- One of a pair of levers through which a linear actuator turns a tube that lifts a mower's deck.
- Datum: the tube's axis. The tube is steel, 22 mm outside.
- The tube must turn 97.2 degrees over the actuator's full stroke of 100 mm, evenly to both sides of the position square to the actuator.
- The actuator's rod end is 20 mm wide and takes an M6 bolt. One lever stands on each side of it.
- Each lever passes through a slot in the floor, 10 mm wide.
- Load: 1,500 N on the pair, in either direction.
- Under a cover, but damp.
- 300 a year.

The stroke fixes the length. A pin that ends 100 mm from where it starts, while its lever turns 48.6 degrees each way, sits at 50 / sin 48.6 = 66.7 mm from the axis.

Each lever carries 750 N. Where it leaves the eye round the tube it is 32 mm high and 4 mm thick: 750 x 48.7 / 678 mm³ = 54 MPa, well under the yield of S235. At the bolt the pressure is 750 / (6 x 4) = 31 MPa. A 4 mm plate also leaves 3 mm on each side in the floor slot.

The outline tapers from an 18 mm radius round the tube to 10 mm round the bolt, where the bending moment runs out. The holes are 22.3 mm, to slide over the tube for welding, and 6.3 mm for the bolt. The piece is flat, so the laser finishes it in one cut, with no bend.

The model, in CadQuery:

```python
"""Lift lever."""

import math
import cadquery as cq

LIFT_TRAVEL = 90
LIFT_TUBE_D = 22
CRANK = 60
LEVER_EYE_R = 18
LEVER_T = 4
FORK_HOLE = 6.3
STROKE = 100


def polar(radius, degrees, about=(0, 0)):
    return (about[0] + radius * math.cos(math.radians(degrees)), about[1] + radius * math.sin(math.radians(degrees)))


LEVER = CRANK * STROKE / LIFT_TRAVEL
length = LEVER
tip_r = 10
hole = FORK_HOLE
thickness = LEVER_T

lean = math.degrees(math.acos((LEVER_EYE_R - tip_r) / length))

plate = (
    cq.Workplane("XY")
    .moveTo(*polar(LEVER_EYE_R, lean))
    .threePointArc((-LEVER_EYE_R, 0), polar(LEVER_EYE_R, -lean))
    .lineTo(*polar(tip_r, -lean, (length, 0)))
    .threePointArc((length + tip_r, 0), polar(tip_r, lean, (length, 0)))
    .close()
    .moveTo(0, 0)
    .circle(LIFT_TUBE_D / 2 + 0.15)
    .moveTo(length, 0)
    .circle(hole / 2)
    .extrude(thickness / 2, both=True)
)

result = plate
```
